Torque leaves a robot's joint through this disc: 107 N m at peak, both ways. It also holds the tube that leads the wires through the joint.

From the gear's output face, z = 0, toward the driven link:
- Gear: Ø70 face, Ø52.6 recess 1.6 mm deep, sixteen M3 on Ø62, a 3 mm dowel at 11.25°. An O-ring lies in the gear's face at Ø54.6.
- Motor shaft: its Ø20 nose ends at z = 2 and spins at 3,000 rpm. A 20 × 26 × 4 lip seal runs on it and must keep the gear's grease from the wires.
- Cable tube: Ø15 outside, Ø12 inside, coming from the motor side.
- Link: seats at z = 5, with a Ø32 centring bore and the same screws and dowel. The bore is free to z = 9.5.

3,000 a year, two for each arm.

Gear, seal, tube and link all need centring on one axis, which makes this a turned part, in 6061-T6. On the gear side a pilot 1.2 mm high enters the recess; on the link side a boss 4 mm high enters the link.

The lip seal is pressed into a Ø26 seat that ends at z = 2.8, so the spinning nose stays 0.8 mm clear of the floor. The tube is bonded into a bore above it and stops on a 1 mm lip of 12 mm bore, so the wires meet no step.

The screws pass straight through into the gear and clamp link and flange together. Sixteen at 3 kN hold 48 kN × 0.15 × 0.031 m = 223 N m by friction, twice the peak. The dowel hole is reamed for a press fit, so the dowel can go in while the flange is bare and no bearing feels the press. It then slides into gear and link.

The part in build123d (millimetres):

```python
"""Output flange 20."""

import math
from collections import namedtuple
from types import SimpleNamespace
from build123d import *

NOSE_SEAL_WALL = 3
DOWEL_PRESS, DOWEL_PLAY, DOWEL_LEAD = 0.03, 0.04, 0.6  # on the diameter
FIT = 0.02  # play on the radius at pilots and bonded seats
SLEEVE_FLANGE = 6
SLEEVE_WALL = 4
SEAL_WIDTH = 4
OUTPUT_FLANGE, OUTPUT_PILOT, OUTPUT_BOSS_R, OUTPUT_BOSS = 5, 1.2, 16, 4
TUBE_WALL = 1.5
TUBE_STOP = 1


def drive_size(**sizes):
    """One of the three joint drives. Its places along z count from its seat in the link that houses it, toward the output; the flange itself is drawn from the gear's output face, z = 0."""
    d = SimpleNamespace(**sizes)
    d.top = SLEEVE_FLANGE + d.ring  # under the heads of the mounting screws
    d.face = SLEEVE_FLANGE + d.length  # the reducer's output face
    d.stack_z = -1 - d.winding  # the stator's shoulder
    d.sleeve_end = d.stack_z - d.stack - d.winding - 3
    d.back = d.sleeve_end - d.bearing[2] - 1  # back of the brake plate
    d.sleeve_r, d.plate_screw_r = d.stator / 2 + SLEEVE_WALL, d.stator / 2 + SLEEVE_WALL / 2
    d.tail_r, d.pilot_r, d.recess_r = d.bearing[0] / 2 - 0.5, d.output / 2 - 1, d.flexspline / 2 + 0.8
    d.notch_r = d.board_r - 2.5  # where the leads pass the board
    d.cam = (d.face - 11, d.face - 5)  # the wave generator lies between these
    d.bolt_angles = [k * 360 / d.bolts for k in range(d.bolts)]
    d.tack_angles = [s * (90 + 180 / d.bolts) for s in (1, -1)]
    d.key_angle = 540 / d.bolts
    d.output_angles = [k * 360 / d.output_bolts for k in range(d.output_bolts)]
    return d


BIG_TAIL = dict(tail="large", bearing=(25, 37, 7), tube=15, shaft_bore=17, flats=22, cam_flats=22, nose=20, hub_teeth=30, circlip=(22.9, 1.2, 3, 4.4), pillar_r=27.5, magnet_r=(15.5, 22),
                board_r=34, dowel=3, dowel_angle=11.25, bolts=12, output_bolts=16, ring=20, lead_hole=5)
SIZE = {
    20: drive_size(outside=90, bolt_r=42, output=70, output_r=31, length=29, flexspline=51, stator=70, stack=13, winding=5, air_gap=51, rotor_bore=40, lead_r=31,
                   brake=56, brake_screw_r=25, **BIG_TAIL),
    17: drive_size(outside=80, bolt_r=37, output=60, output_r=27, length=26.5, flexspline=43, stator=60, stack=10, winding=4.5, air_gap=43, rotor_bore=33, lead_r=26.5,
                   brake=48, brake_screw_r=21, **BIG_TAIL),
    14: drive_size(outside=70, bolt_r=32, output=50, output_r=22, length=23.5, flexspline=35.4, stator=50, stack=8, winding=4, air_gap=35, rotor_bore=26, lead_r=22,
                   tail="small", bearing=(17, 26, 5), tube=12, shaft_bore=12.8, flats=15.2, cam_flats=15.4, nose=15, hub_teeth=20, circlip=(15.2, 1, 2.2, 3.7), brake=39, brake_screw_r=16.5,
                   pillar_r=22.5, magnet_r=(13.5, 19), board_r=28.5, dowel=2.5, dowel_angle=13, bolts=8, output_bolts=8, ring=15.5, lead_hole=4),
}
FLIP = Rot(180, 0, 0)
PITCH = {2: 0.4, 2.5: 0.45, 3: 0.5, 4: 0.7, 5: 0.8, 6: 1, 8: 1.25}
Bore = namedtuple("Bore", "at d depth kind through head sink pitch", defaults=("plain", True, None, 0, 0))


def circle(radius, angles, z=0):
    return [Rot(0, 0, a) * Pos(radius, 0, z) for a in angles]


def chamfered(profile):
    """A profile's corners; a third number at a corner is its chamfer."""
    points = []
    for before, p, after in zip(profile[-1:] + profile[:-1], profile, profile[1:] + profile[:1]):
        toward = lambda q: tuple(p[k] + (q[k] - p[k]) * p[2] / math.dist(p[:2], q[:2]) for k in (0, 1))
        points += [toward(before), toward(after)] if len(p) == 3 else [p]
    return points


def turned(profile):
    """A profile of (radius, z), revolved about z."""
    with BuildPart() as piece:
        with BuildSketch(Plane.XZ):
            with BuildLine():
                Polyline(*chamfered(profile), close=True)
            make_face()
        revolve(axis=Axis.Z)
    return piece.part


def bored(holes):
    """What drills, reamers and taps take away for these holes."""
    cutters = []
    for h in holes:
        r, pitch = h.d / 2, h.pitch or PITCH.get(h.d)
        mouth = [(h.head[0] / 2, 0.2), (h.head[0] / 2, -h.head[1]), (r, -h.head[1])] if h.head else [(h.sink / 2 + 0.2, 0.2), (r, r - h.sink / 2)] if h.sink else [(r, 0.2)]
        less, deeper = (pitch / 2, 2 * pitch) if h.kind == "tap" else (0.1, 0.5)
        run_out = [] if h.through or h.kind == "plain" else [(r - less, -h.depth), (r - less, -h.depth - deeper)]
        side = mouth + [(r, -h.depth)] + run_out
        cutters.append(h.at * turned([(0, 0.2), *side, (0, side[-1][1])]))
    return cutters


def dowel_hole(at, d, depth, through=True):
    return Bore(at, d + DOWEL_PLAY, depth, "ream", through, sink=d + DOWEL_LEAD)


def output_holes(size, face, thick):
    """The reducer's bolt circle and dowel, entered from the face that lies toward it."""
    d = SIZE[size]
    return [Bore(at * FLIP, 3.4, thick) for at in circle(d.output_r, d.output_angles, face)] + [dowel_hole(at * FLIP, d.dowel, thick) for at in circle(d.output_r, [d.dowel_angle], face)]


def output_flange_profile(size):
    d = SIZE[size]
    top, lip, seal, floor = OUTPUT_FLANGE + OUTPUT_BOSS, d.tube / 2 - TUBE_WALL, d.nose / 2 + NOSE_SEAL_WALL, SEAL_WIDTH - OUTPUT_PILOT
    return [(d.tube / 2 + FIT, floor, 0.3), (seal, floor), (seal, -OUTPUT_PILOT, 0.4),
            (d.recess_r - FIT, -OUTPUT_PILOT, 0.3), (d.recess_r - FIT, 0), (d.output / 2, 0, 0.3), (d.output / 2, OUTPUT_FLANGE, 0.3),
            (OUTPUT_BOSS_R - FIT, OUTPUT_FLANGE), (OUTPUT_BOSS_R - FIT, top, 0.5), (lip, top, 0.3), (lip, top - TUBE_STOP), (d.tube / 2 + FIT, top - TUBE_STOP)]


def output_flange_holes(size):
    """The dowel is pressed into the bare flange, on an anvil, and slides into both the reducer and the link: no bearing takes the force."""
    *bolts, dowel = output_holes(size, 0, OUTPUT_FLANGE)
    return [*bolts, dowel._replace(d=SIZE[size].dowel - DOWEL_PRESS / 2)]


size = 20
profile = output_flange_profile(size)
holes = output_flange_holes(size)

with BuildPart() as piece:
    add(turned(profile))
    add(bored(holes), mode=Mode.SUBTRACT)

result = piece.part
```
